This slide carries the evaporator's head up and down by 110 mm. Datum: column centre, x right, y back, heights above the bench with the lift down.

**Guides.** Two 14 mm rods at x = ±29, y = 6, free from 28 to 231 mm. Lined bushes, 16 mm outside and 15 mm long, friction about 0.1. The hand pulls 169 mm in front of the rods; the worst moment is 13.3 N m.

**Front.** The column's shell lies against it at y = -52.5, with M4 screws at x = ±19, heights 38 and 112 mm.

**Trigger.** A 4 mm plate at x = 0 with a 9.5 mm spacer on each side. It swings on a 5 mm pin at y = -10, height 80. Its spring hangs on another at y = -46, height 104. It reaches a fixed 14 mm rod at (0, 6).

**Room.** x within ±44, and within ±35 in front of y = -43; a gas spring starts at y = 30.5.

1,500 a year.

Jamming sets the height. With bushes 76 mm between centres and the hand 169 mm out, the slide would stick at a friction of 76 / (2 x 169) = 0.22, about twice what lined bushes have. So the carriage is 91 mm high, with a bush at each end of both bores. With 110 mm of travel that uses 201 of the 203 mm free on the rods.

The worst moment puts 13,300 / 76 = 175 N on each pair of bushes, or 87 / (14 x 15) = 0.4 MPa, which is little.

Every main face runs straight up, so one extruded section, sawn to length, gives the whole shape. At 1,500 a year the die pays. Two 13 mm arms reach forward to the shell and take its M4 screws in their ends. Between them a 24 mm channel holds trigger and spacers with 1 mm to spare, and passes 2 mm behind the fixed rod. Both pins press into holes across the arms. Bores and holes are drilled and reamed in a jig, so that they line up.

The model, in FreeCAD:

```python
"""Carriage. z = 0 is its underside, 30 mm above the bench with the lift down."""

import math
import FreeCAD as App
import Part
from FreeCAD import Vector

PITCH = {3: 0.5, 4: 0.7, 5: 0.8, 6: 1, 8: 1.25, 10: 1.5}
X, Y, Z = Vector(1, 0, 0), Vector(0, 1, 0), Vector(0, 0, 1)
SIDES = (-1, 1)
PIN_HOLE = 4.98  # press fit for the 5 m6 pins
COLUMN_D = 110
COLUMN_WALL = 2.5
ROD_X = 29
ROD_Y = 6
RODS = [(-ROD_X, ROD_Y), (ROD_X, ROD_Y)]
CARRIAGE_Z, CARRIAGE_H, CHANNEL, BUSH = 30, 91, 24, (16, 15)
TRIGGER_PIN = (-10, 80)
SPRING_Z = 104
SPRING_PIN_Y = -46
HANDLE_SCREWS = [(a * 19, z) for a in SIDES for z in (38, 112)]


def corners(points):
    """(x, y, radius) for each rounded corner: as a list of arcs (start, middle, end)."""
    arcs = []
    for k, (x, y, r) in enumerate(points):
        here = Vector(x, y, 0)
        a, b = [(Vector(q[0], q[1], 0) - here).normalize() for q in (points[k - 1], points[(k + 1) % len(points)])]
        half = a.getAngle(b) / 2
        reach = r / math.tan(half)
        middle = here + (a + b).normalize() * (r / math.sin(half) - r)
        arcs.append((here + a * reach, middle, here + b * reach))
    return arcs


def outline(points):
    arcs = corners(points)
    edges = []
    for previous, (start, middle, end) in zip(arcs[-1:] + arcs, arcs):
        edges.append(Part.LineSegment(previous[2], start).toShape())
        edges.append(Part.Arc(start, middle, end).toShape())
    return Part.Face(Part.Wire(edges))


def hole(at, along, d, depth):
    return Part.makeCylinder(d / 2, depth + 0.5, at - along * 0.5, along)


def tapped(at, along, m, depth):
    """Core hole and thread, the thread at its major diameter."""
    core = hole(at, along, round(m - PITCH[m], 1), depth + 4 * PITCH[m])
    return core.fuse(hole(at, along, m, depth))


def reamed(at, along, d, depth):
    return hole(at, along, d, depth + 1)


def carriage_plan():
    front, x = COLUMN_WALL - COLUMN_D / 2, CHANNEL / 2
    half = [(x, ROD_Y + 9, 4), (x, front, 1), (25, front, 1), (25, ROD_Y - 12, 1), (ROD_X + 13, ROD_Y - 12, 10), (ROD_X + 13, ROD_Y + 18, 10)]
    return half + [(-u, v, r) for u, v, r in half[::-1]]


CARRIAGE_HOLES = [*[reamed(Vector(x, y, CARRIAGE_H), -Z, BUSH[0], CARRIAGE_H + 6) for x, y in RODS],
                  *[tapped(Vector(x, COLUMN_WALL - COLUMN_D / 2, z - CARRIAGE_Z), Y, 4, 12) for x, z in HANDLE_SCREWS],
                  *[reamed(Vector(25, y, z - CARRIAGE_Z), -X, PIN_HOLE, 53) for y, z in (TRIGGER_PIN, (SPRING_PIN_Y, SPRING_Z))]]

carriage = outline(carriage_plan()).extrude(Z * CARRIAGE_H)
carriage = carriage.cut(CARRIAGE_HOLES).removeSplitter()

result = carriage
Part.show(result)
```
